- Carries a bought bearing block, in which a gripper's jaw shaft turns, under an aluminium box beam.
- Beam: 60 mm wide, 4 mm wall, corners rounded by 5 mm. The block's centre is 85 mm from the beam's end.
- Block: foot 140 × 38 × 15 mm, lengthwise on the beam, with two M10 screws 105 mm apart, on washers 2 mm thick. The shaft's axis is 36.5 mm below the foot's seat.
- The seat must lie 20 mm below the beam.
- Load: up to 1.9 kN along the beam at the shaft, and 600 N downward.
- Shafts must line up after the frame has been welded.
- 1,600 a year.

A 4 mm beam wall is too thin for M10 threads, so the pad supplies the metal. At 20 mm thick it sets the seat's height and gives an M10 × 35 screw 18 mm of thread.

The outline is 150 × 48 mm with 6 mm corners:

- The length covers the block's 140 mm foot and stops 10 mm short of the beam's end.
- The width covers the 38 mm foot and stays on the 50 mm that is flat between the beam's rounded corners.

The shaft's pull tips the block: 1,900 × 36.5 / 105 = 660 N more on one screw. With its half of the 600 N downward it bears 960 N, which is little for M10.

I laser-cut the pad from 6061-T6 plate, which welds to the beam, and tumble off the burrs. Both holes are drilled and tapped only after welding, so that the heat can't shift them.

The model, in build123d:

```python
"""Bearing pad: x runs along the beam, and z up from the block's seat at 0 to the beam's underside at 20."""

import math
from collections import namedtuple
from build123d import *

Holes = namedtuple("Holes", "face spots d depth kind sink pitch lead", defaults=("through", None, None, 0))  # sink: (diameter, height) of a spot face; lead: a chamfer at the mouth
Seat = namedtuple("Seat", "face d depth rough mouth", defaults=(0,))  # a bored recess, opened from the diameter rough; its lead-in lies mouth deep
Pad = namedtuple("Pad", "face d rough", defaults=(0,))  # a round machined face
Land = namedtuple("Land", "face length width")  # an oblong machined face
Bevel = namedtuple("Bevel", "face circles height draft", defaults=(0, None))  # the broken edge round a face; its outline runs round circles (x, y, radius), less the draft of a cast boss of that height


def corners(along, across, centre=(0, 0)):
    return [(centre[0] + i * along / 2, centre[1] + j * across / 2) for i, j in ((1, 1), (-1, 1), (-1, -1), (1, -1))]


def upper(z, centre=(0, 0)):
    return Plane((*centre, z), x_dir=(1, 0, 0), z_dir=(0, 0, 1))


def under(z, centre=(0, 0)):
    return Plane((*centre, z), x_dir=(1, 0, 0), z_dir=(0, 0, -1))


PITCH = {3: 0.5, 4: 0.7, 5: 0.8, 6: 1, 8: 1.25, 10: 1.5, 12: 1.75, 16: 2, 20: 2.5, 24: 3}
DRILL_POINT, JIG_DRILL_POINT = 140, 118
LEAD_IN = 0.8
EDGE_BREAK, EDGE_PAST = 1, 1  # the chamfer on cut edges that a hand meets, and how far it runs on where a cast or flame-cut outline strays
DRAFT = 1.5
STOCK = 4
ALU_T = 20
BLOCK_BOLTS = 105
BLOCK_PAD = (150, 48)
BLOCK_PAD_HOLES = Holes(under(0), [(-BLOCK_BOLTS / 2, 0), (BLOCK_BOLTS / 2, 0)], 10, ALU_T, "tapped through")


def rim(circles, inset=0):
    """The outline that runs anticlockwise round circles (x, y, radius); a negative radius makes a hollow bend."""
    circles = [(Vector(x, y), r - inset) for x, y, r in circles]
    runs = []
    for (a, ra), (b, rb) in zip(circles, circles[1:] + circles[:1]):
        heading = math.atan2((b - a).Y, (b - a).X) + math.asin((ra - rb) / (b - a).length)
        outward = Vector(math.sin(heading), -math.cos(heading))
        runs.append((a + outward * ra, b + outward * rb))
    edges = []
    for (start, end), (following, _) in zip(runs, runs[1:] + runs[:1]):
        edges += [Edge.make_line(start, end), Edge.make_tangent_arc(end, end - start, following)]
    return Face(Wire(edges))


def disc(radius, centre=(0, 0)):
    return Face(Wire.make_circle(radius, upper(0, centre)))


def oblong(x0, x1, y0, y1, radius):
    return rim([(x, y, radius) for x, y in corners(x1 - x0 - 2 * radius, y1 - y0 - 2 * radius, ((x0 + x1) / 2, (y0 + y1) / 2))])


def drafted(outline, start, end, edge=0, draft=DRAFT):
    """A cast block that narrows from z = start to z = end, with its far edge rounded."""
    block = Solid.extrude_taper(Pos(0, 0, start) * (outline if (outline.normal_at().Z > 0) == (end > start) else -outline), (0, 0, end - start), draft)
    return block.fillet(edge, block.faces().sort_by(Axis.Z)[-1 if end > start else 0].edges()) if edge else block


def rod(d, start, end, centre=(0, 0), face=Plane.XY):
    return Solid.make_cylinder(d / 2, abs(end - start), Plane(face.location * Pos(*centre, min(start, end))))


def spun(points):
    """The solid swept about z by the outline through points (radius, z)."""
    return Solid.revolve(Face(Wire.make_polygon([(r, 0, z) for r, z in points])), 360, Axis.Z)


def drill_size(holes):
    """Diameter and full depth of the drilled hole."""
    if holes.kind.startswith("tapped"):
        pitch = holes.pitch or PITCH[holes.d]
        return round(holes.d - pitch + 0.01, 1), holes.depth + (1 if "through" in holes.kind else 3 * pitch)
    if holes.kind.startswith("reamed"):
        return round(holes.d) - (0.2 if holes.d < 13 else 0.5), holes.depth + (1 if "through" in holes.kind else 0.2 if "jig" in holes.kind else 2)
    return holes.d, holes.depth + 1


def bevel_foot(bevel):
    """The circles round which the foot of an edge's chamfer runs, just outside the metal."""
    return [(x, y, r - math.tan(math.radians(bevel.draft or DRAFT)) * bevel.height + EDGE_PAST) for x, y, r in bevel.circles]


def cutter(feature):
    """What one hole, seat, face or broken edge takes away, with z = 0 at its face."""
    if isinstance(feature, Bevel):
        circles, depth = bevel_foot(feature), EDGE_BREAK + EDGE_PAST
        foot = rim(circles) if len(circles) > 1 else disc(circles[0][2])
        return Solid.extrude(Pos(0, 0, -depth) * foot, (0, 0, depth + EDGE_PAST)) - drafted(foot, -depth, EDGE_PAST, draft=45)
    if isinstance(feature, Land):
        return Solid.make_box(feature.length, feature.width, STOCK + 2, upper(0, (-feature.length / 2, -feature.width / 2)))
    r = feature.d / 2
    if isinstance(feature, Pad):
        return rod(feature.d, 0, STOCK + 2)
    if isinstance(feature, Seat):
        return spun([(0, STOCK + 2), (r + LEAD_IN, STOCK + 2), (r + LEAD_IN, -feature.mouth), (r, -feature.mouth - LEAD_IN), (r, -feature.depth), (0, -feature.depth)])
    mouth = [(0, feature.sink[1]), (feature.sink[0] / 2, feature.sink[1]), (feature.sink[0] / 2, 0), (r, 0)] if feature.sink else [(0, 1), (r, 1)]
    if feature.lead:
        mouth = [(0, 1), (r + feature.lead, 1), (r + feature.lead, 0), (r, -feature.lead)]
    if "through" in feature.kind:
        return spun([*mouth, (r, -feature.depth - 1), (0, -feature.depth - 1)])
    (d, depth), tip = drill_size(feature), JIG_DRILL_POINT if "jig" in feature.kind else DRILL_POINT
    return spun([*mouth, (r, -feature.depth), (d / 2, -feature.depth), (d / 2, -depth), (0, -depth - d / 2 / math.tan(math.radians(tip / 2)))])


def spots_of(feature, lift=0):
    return [feature.face.location * Pos(u, v, lift) for u, v in getattr(feature, "spots", [(0, 0)])]


def machine(*features):
    """Cuts the features from the part that is being built."""
    for feature in features:
        add([place * cutter(feature) for place in spots_of(feature)], mode=Mode.SUBTRACT, clean=False)


def make_sheet(outline, thickness, *holes):
    """A flat cut piece; holes are (spots, diameter)."""
    with BuildPart() as sheet:
        with BuildSketch():
            add(outline)
            for spots, d in holes:
                with Locations(*spots):
                    Circle(d / 2, mode=Mode.SUBTRACT)
        extrude(amount=thickness)
    return sheet.part


def centred(size, radius):
    return oblong(-size[0] / 2, size[0] / 2, -size[1] / 2, size[1] / 2, radius)


def make_plate(blank, *features):
    with BuildPart() as plate:
        add(blank)
        machine(*features)
    return plate.part


def bearing_pad_blank():
    return make_sheet(centred(BLOCK_PAD, 6), ALU_T)


result = make_plate(bearing_pad_blank(), BLOCK_PAD_HOLES)
```
